This contact takes 1000 A from a switch's terminal to sliding bars inside an insulating housing; 24,000 are needed a year. From the pole's centreline and mid-height, it meets an 80 mm wide terminal at height 115 with three M8 bolts 25 mm apart that reach 16.4 mm in, is held by two M6 screws at x = ±24, height 86, and passes a housing wall at heights 95.5 to 100 through an opening that narrows to 66.4 mm. Two pairs of bars, 14 mm wide and centred at x = -33 and 19 when closed, grip it between heights 30 and 46 with 38 N per bar; they stand 14.2 mm apart when open, must be spread to 15 mm, and slide 26 mm to the right to open, the left pair parting 3 mm after the right and ending at least 10 mm clear. An arc chute, which the contact must clear, stands between the fingers from x = -23.5 to -9, at heights 34 to 65.5.

Two fingers reach down from a common head, one for each pair of bars. The left one is 16 mm wide and the right one 13 mm, so the right pair parts first and the left finger takes the arc. After 26 mm of travel the left gap is 26 - 16 = 10 mm. At 15 mm thick, the narrower finger carries 500 A / 190 mm² = 2.6 A/mm².

The right edge of each finger is bevelled at 10° on both faces. It ends about 0.55 mm below the face, so bars that have closed in by 0.4 mm each still climb on.

The neck is 66 mm wide to pass the wall, and the head widens outside it to the terminal's 80 mm. The M8 threads are 18.5 mm deep, 2 mm more than the bolts reach.

The copper is drop forged, because cutting this shape from an 80 x 85 mm plate blank would scrap about 40 %. Joint and wiping faces are then milled, and the piece is silver plated.

The part in FreeCAD (millimetres):

```python
"""Fixed contact."""

from math import radians, tan

import FreeCAD as App
import Part
from FreeCAD import Vector

BAR_W = 80
FOOT_Z = 115
BOLT_XS = (-25, 0, 25)
STROKE = 26
SHIFT = -7  # of the closed bars from their pole's middle, which leaves them room to run up to 6 past the end of their stroke
BRIDGE_W = 14
BEVEL = 10
CONTACT_T, HEAD_Z = 15, 100.5
HEAD_STOCK, SIDE_STOCK, FORGE_DRAFT = 1.5, 1, 3  # forged, then faced on the joint and both sides
NECK_W, FINGER_Z, ELBOW_Z, ROOT_Z, ROOT_R = 66, 30, 66, 80, 6
ARC_FINGER, MAIN_FINGER, BEVEL_W, BEVEL_L = 16, 13, 3.5, 20
FINGER_XS = [SHIFT + side * STROKE - BRIDGE_W / 2 for side in (-1, 1)]
BEVEL_XS = (FINGER_XS[0] + ARC_FINGER, FINGER_XS[1] + MAIN_FINGER)
CONTACT_SCREWS, CONTACT_SCREW_Z, TAP_DEPTH, DRILL_DEPTH = (-24, 24), 86, 18.5, 21


def contact_outline(z):
    """The rounded outline of the forging at z from the middle of its thickness, drawn in by the draft. Heights run along y."""
    head, neck, top = BAR_W / 2, NECK_W / 2, FOOT_Z + HEAD_STOCK
    (arc_back, main_back), (arc, main) = FINGER_XS, BEVEL_XS
    inset = abs(z) * tan(radians(FORGE_DRAFT))
    points = [Vector(x, y, z) for x, y in (
        (-head, top), (-head, HEAD_Z), (-neck, HEAD_Z), (-neck, ROOT_Z), (arc_back, ELBOW_Z), (arc_back, FINGER_Z), (arc, FINGER_Z), (arc, ELBOW_Z),
        (arc - SHIFT, ROOT_Z), (main_back, ROOT_Z), (main_back, FINGER_Z), (main, FINGER_Z), (main, ELBOW_Z), (neck, ROOT_Z),
        (neck, HEAD_Z), (head, HEAD_Z), (head, top))]
    arcs = []
    for before, corner, after in zip(points[-1:] + points[:-1], points, points[1:] + points[:1]):
        u = (before - corner).normalize()
        v = (after - corner).normalize()
        middle = (u + v).normalize()
        radius = ROOT_R if corner.y in (ELBOW_Z, ROOT_Z) else 1.5
        centre = corner + middle * (radius / middle.cross(u).Length)
        # the draft shrinks the outer corners and widens the inner ones
        radius += -inset if u.cross(v).z < 0 else inset
        start = (u * middle.dot(u) - middle).normalize()
        end = (v * middle.dot(v) - middle).normalize()
        arcs.append([centre + d * radius for d in (start, middle * -1, end)])
    edges = []
    for this, following in zip(arcs, arcs[1:] + arcs[:1]):
        edges.append(Part.Arc(*this).toShape())
        edges.append(Part.makeLine(this[2], following[0]))
    return Part.Wire(edges)


def contact_forging():
    """A head, an arcing finger and a narrower main finger."""
    half = CONTACT_T / 2 + SIDE_STOCK
    return Part.makeLoft([contact_outline(z) for z in (-half, 0, half)], True, True)


contact = contact_forging().common(
    Part.makeBox(2 * BAR_W, 2 * FOOT_Z, CONTACT_T, Vector(-BAR_W, -FOOT_Z, -CONTACT_T / 2)))

for x in BEVEL_XS:  # lead-in bevels, on which the arc is struck
    for side in (-1, 1):
        face_z = side * CONTACT_T / 2
        bevel_z = side * (CONTACT_T / 2 - BEVEL_W * tan(radians(BEVEL)))
        profile = Part.makePolygon([
            Vector(x - BEVEL_W, FINGER_Z, face_z),
            Vector(x, FINGER_Z, bevel_z),
            Vector(x, FINGER_Z, face_z),
            Vector(x - BEVEL_W, FINGER_Z, face_z)])
        contact = contact.cut(Part.Face(profile).extrude(Vector(0, BEVEL_L, 0)))

for x in CONTACT_SCREWS:
    contact = contact.cut(Part.makeCylinder(3, CONTACT_T, Vector(x, CONTACT_SCREW_Z, -CONTACT_T / 2)))  # M6

for x in BOLT_XS:
    foot = Vector(x, FOOT_Z, 0)
    contact = contact.cut(Part.makeCylinder(4, TAP_DEPTH, foot, Vector(0, -1, 0)))  # M8
    contact = contact.cut(Part.makeCylinder(3.4, DRILL_DEPTH, foot, Vector(0, -1, 0)))

result = contact
Part.show(result)
```
